- Closes the service opening at the back of a robot's shoulder, over a joint's electronics.
- Datum: the column's upright axis, and heights above the table.
- The casting ends in a plane 21 mm behind the axis above a height of 335 mm. Below that, the seam runs backward in an arc of 81 mm radius, centred 102 mm behind the axis at 335 mm.
- The outer surface continues the casting's given skin, which lies about 67 mm behind the axis at shoulder height, 355 mm. Cables inside reach 62 mm, as far as 18 mm to one side of the axis.
- The casting's wall can take milled pockets 12 mm deep at heights of 320 and 378 mm, on both sides.
- Foam tape 1.5 mm thick seals a 1 mm seam, and pushes back with up to 17 N near each pocket.
- No visible fasteners; removable for service. Splashes and knocks.
- 800 a year.

A doubly curved shell that carries only knocks and foam pressure suits injection moulding. PC-ABS is tough, and flexible enough for snap hooks, which leave no screw in sight.

The wall is 2.5 mm. At shoulder height that leaves about 2.5 mm between the shell and the cables' reach on the middle plane, but under 1 mm some 20 mm to the side, where the skin curves forward. The cables clear, though a hard knock can press the shell on them. The rim follows the casting's plane and arc 1 mm away, so the tape is squeezed by a third all along.

Four hooks, two a side, enter pockets in the casting. Each is 9.6 mm wide and 1.3 mm thick, with a 0.8 mm barb. It bends by 0.6 mm over about 10 mm as it goes in: 1.5 × 1.3 × 0.6 / 10² gives 1.2% strain. The barb's holding face is sloped, so an upper hook should hold about 35 N, twice the foam's push, yet lets go when the cover is prised off. The lower two start from the rim's arc, 1.4 mm farther back, and are softer: 35 × (10 / 11.4)³ gives about 24 N, 1.4 times the foam's push. The wall is thickened behind each hook to support its root.

CAD program (CadQuery, mm):

```python
"""Column cover."""

import math
import cadquery as cq

SHOULDER_HEIGHT = 355  # axis 2 above the table
SEAM = 1  # the gap
BASE_SEAM, BASE_SEAM_R = 129, 65
SHOULDER_SEAM, SHOULDER_R = 52, 60
COVER_WALL = 2.5
COVER_GAP = 1


def level(radius, z, x=0, full=0):
    """A row square to z."""
    return (x, -radius, z, x, radius, z, radius, 0, full, full)


def bend(inner, outer, half, full_in, full_out):
    """A row of a link that is symmetric about x = 0; inner and outer are (y, z)."""
    return (0, *inner, 0, *outer, half, 0, full_in, full_out)


def mouth(x, y, z, radius, heading, side):
    """A round row square to y; the inside of the bend lies toward the heading (side 1) or away from it (-1)."""
    dx, dz = side * radius * math.sin(math.radians(heading)), side * radius * math.cos(math.radians(heading))
    return (x + dx, y, z + dz, x - dx, y, z - dz, radius, heading, 0, 0)


COLUMN_ROWS = [level(BASE_SEAM_R, BASE_SEAM + SEAM / 2), level(59, 147), level(51, 183),
               bend((-48, 231), (49, 253), 46, 0, 1), bend((-48, 259), (54, 302), 48, 2, 3),
               bend((-48, 270), (73, 357), 56, 3, 7), bend((-49, 280), (56, 410), 63, 1, 3),
               bend((-50, 289), (0, 421), 63, 0, 1), mouth(0, SEAM / 2 - SHOULDER_SEAM, SHOULDER_HEIGHT, SHOULDER_R, 0, -1)]
COLUMN_SPLIT, COLUMN_SPLIT_Z, COLUMN_SPLIT_R = 21, 335, 81  # upright seam that runs out backward in an arc
HOOK_W, HOOK_IN, HOOK_T, HOOK_REACH, HOOK_NOSE, HOOK_BARB = 10, 2.9, 1.4, 9, 2.6, 0.8
HOOK_RAMP = 60  # degrees from the pull: an upper hook holds about 35 N and a lower one 24, against the foam's 17 at most, and lets go when the cover is prised
GROOVE_W = 3
COLUMN_HOOKS = (320, 378)

NEAR = (0, -1, 0)


def row_at(rows, s):
    """The row at s, from 0 to 1, on the cubic B-spline that the rows steer."""
    spans = len(rows) - 3
    knots, u = [0] * 3 + list(range(spans + 1)) + [spans] * 3, s * spans
    k = min(max(int(u), 0), spans - 1)
    near = list(rows[k:k + 4])
    for step in (1, 2, 3):
        for i in range(3, step - 1, -1):
            share = (u - knots[k + i]) / (knots[k + i + 4 - step] - knots[k + i])
            near[i] = [a + share * (b - a) for a, b in zip(near[i - 1], near[i])]
    return near[3]


def skin_point(row, t):
    """The point at the angle t round a row, from the outside of the bend."""
    inner, outer, (half, heading, full_in, full_out) = cq.Vector(*row[0:3]), cq.Vector(*row[3:6]), row[6:]
    across = cq.Vector(math.cos(math.radians(heading)), 0, -math.sin(math.radians(heading)))
    swell = (1 - math.sin(2 * t) ** 2 * (full_out * (1 + math.cos(t)) + full_in * (1 - math.cos(t))) / 50) ** -0.25
    return (inner + outer) * 0.5 + (outer - inner) * (swell * math.cos(t) / 2) + across * (half * swell * math.sin(t))


def lofted(loops):
    """A solid through closed rows of points, each drawn as two curves that meet smoothly."""
    wires = []
    for points in loops:
        half, ring = len(points) // 2, points * 2
        ways = [(ring[i + 1] - ring[i - 1]) * (2 / 3) - (ring[i + 2] - ring[i - 2]) * (1 / 12) for i in (0, half)]
        wires.append(cq.Wire.assembleEdges([
            cq.Edge.makeSpline(ring[i:i + half + 1], tangents=[way * (1 / pace) for way in ways[::order]],
                               parameters=[pace * k for k in range(half + 1)], scale=False)
            for i, order, pace in ((0, 1, 1), (half, -1, 2))]))
    return cq.Solid.makeLoft(wires)


def stations(rows, count):
    """Places along the rows at even steps of the link's inner and outer sides together, since a loft through uneven ones bulges."""
    fine = [row_at(rows, k / 400) for k in range(401)]
    run = [0]
    for a, b in zip(fine, fine[1:]):
        run.append(run[-1] + math.dist(a[3:6], b[3:6]) + math.dist(a[:3], b[:3]))
    places, i = [], 0
    for k in range(count - 1):
        length = run[-1] * k / (count - 1)
        while run[i + 1] <= length:
            i += 1
        places.append((i + (length - run[i]) / (run[i + 1] - run[i])) / 400)
    return places + [1]


def skin(rows, wall=0, count=33, around=28):
    """A link's outer body or, with a wall, the room inside it."""
    loops = []
    for s in stations(rows, count):
        row, ahead, points = row_at(rows, s), row_at(rows, s + 0.001), []
        middle = (cq.Vector(*row[0:3]) + cq.Vector(*row[3:6])) * 0.5
        square = (skin_point(row, 0) - middle).cross(skin_point(row, math.pi / 2) - middle).normalized()
        for t in (math.pi * (1 + 2 * i / around) for i in range(around)):
            p = skin_point(row, t)
            normal = (skin_point(row, t + 0.001) - p).cross(skin_point(ahead, t) - p).normalized()
            inward = normal * math.copysign(wall, normal.dot(middle - p))
            points.append(p + inward - square * (inward.dot(square) * (s in (0, 1))))
        loops.append(points)
    return lofted(loops)


def surface_at(body, start, way):
    """The first point that a line from outside meets."""
    inside = cq.Edge.makeLine(start, start + way * 200).intersect(body)
    return min((v.Center() for v in inside.Vertices()), key=lambda hit: (hit - start).Length)


def hook_frame(body, point, out, way):
    """Frame of a cover's snap hook, out from the point, where the outline over the catch is narrowest: x outward, z into the casting."""
    point, out, way = cq.Vector(point), cq.Vector(out), cq.Vector(way)
    starts = [point + out * 200 + out.cross(way) * along + way * deep for along in (-HOOK_W / 2, HOOK_W / 2) for deep in (0, HOOK_REACH + GROOVE_W)]
    reach = min((surface_at(body, start, out * -1) - point).dot(out) for start in starts)
    return cq.Location(cq.Plane(origin=point + out * reach, xDir=out, normal=way))


def hook_pairs(body, points, way):
    return [hook_frame(body, point, (side, 0, 0), way) for point in points for side in (1, -1)]


def hook_root(frame):
    """The thickening of the cover's wall that a hook grows from; it leans inward by the draft."""
    back = -HOOK_IN - HOOK_T
    foot = cq.Wire.makePolygon([cq.Vector(back, -HOOK_W / 2, 6), cq.Vector(9, -HOOK_W / 2, 6),
                                cq.Vector(9, HOOK_W / 2, 6), cq.Vector(back, HOOK_W / 2, 6)], close=True)
    head = cq.Wire.makePolygon([cq.Vector(back - 0.6, -HOOK_W / 2 - 1, -60), cq.Vector(9, -HOOK_W / 2 - 1, -60),
                                cq.Vector(9, HOOK_W / 2 + 1, -60), cq.Vector(back - 0.6, HOOK_W / 2 + 1, -60)], close=True)
    return cq.Solid.makeLoft([foot, head], True).moved(frame)


def hook(frame):
    face, back, tip = -HOOK_IN, 0.1 - HOOK_IN - HOOK_T, HOOK_REACH + HOOK_NOSE
    ramp = [(face + out, HOOK_REACH - 0.2 + out / math.tan(math.radians(HOOK_RAMP))) for out in (0, HOOK_BARB)]
    outline = [(back, -7), (face - 0.2, -7), (face, -6), *ramp, (face + HOOK_BARB, HOOK_REACH + 0.6), (face - 0.5, tip), (back + 0.2, tip)]
    body = cq.Workplane("XZ", origin=(0, HOOK_W / 2 - 0.2, 0)).polyline(outline).close().extrude(HOOK_W - 0.4)
    return body.val().moved(frame)


def column_zone(gap):
    """All that lies behind the column cover's seam, moved back by gap."""
    y, r = COLUMN_SPLIT + gap, COLUMN_SPLIT_R - gap
    return (
        cq.Workplane("YZ")
        .moveTo(y + r, COLUMN_SPLIT_Z - r)
        .lineTo(y + r + 30, COLUMN_SPLIT_Z - r)
        .lineTo(y + r + 30, 460)
        .lineTo(y, 460)
        .lineTo(y, COLUMN_SPLIT_Z)
        .threePointArc((y + r - r * math.sqrt(0.5), COLUMN_SPLIT_Z - r * math.sqrt(0.5)), (y + r, COLUMN_SPLIT_Z - r))
        .close()
        .extrude(110, both=True)
    )


outer = skin(COLUMN_ROWS)
frames = hook_pairs(outer, [(0, COLUMN_SPLIT, z) for z in COLUMN_HOOKS], NEAR)
room = skin(COLUMN_ROWS, COVER_WALL).cut(*[hook_root(frame) for frame in frames])
zone = column_zone(COVER_GAP)

shell = cq.Workplane(obj=outer).intersect(zone).cut(cq.Workplane(obj=room))
for frame in frames:
    shell = shell.union(cq.Workplane(obj=hook(frame)))

result = shell
```
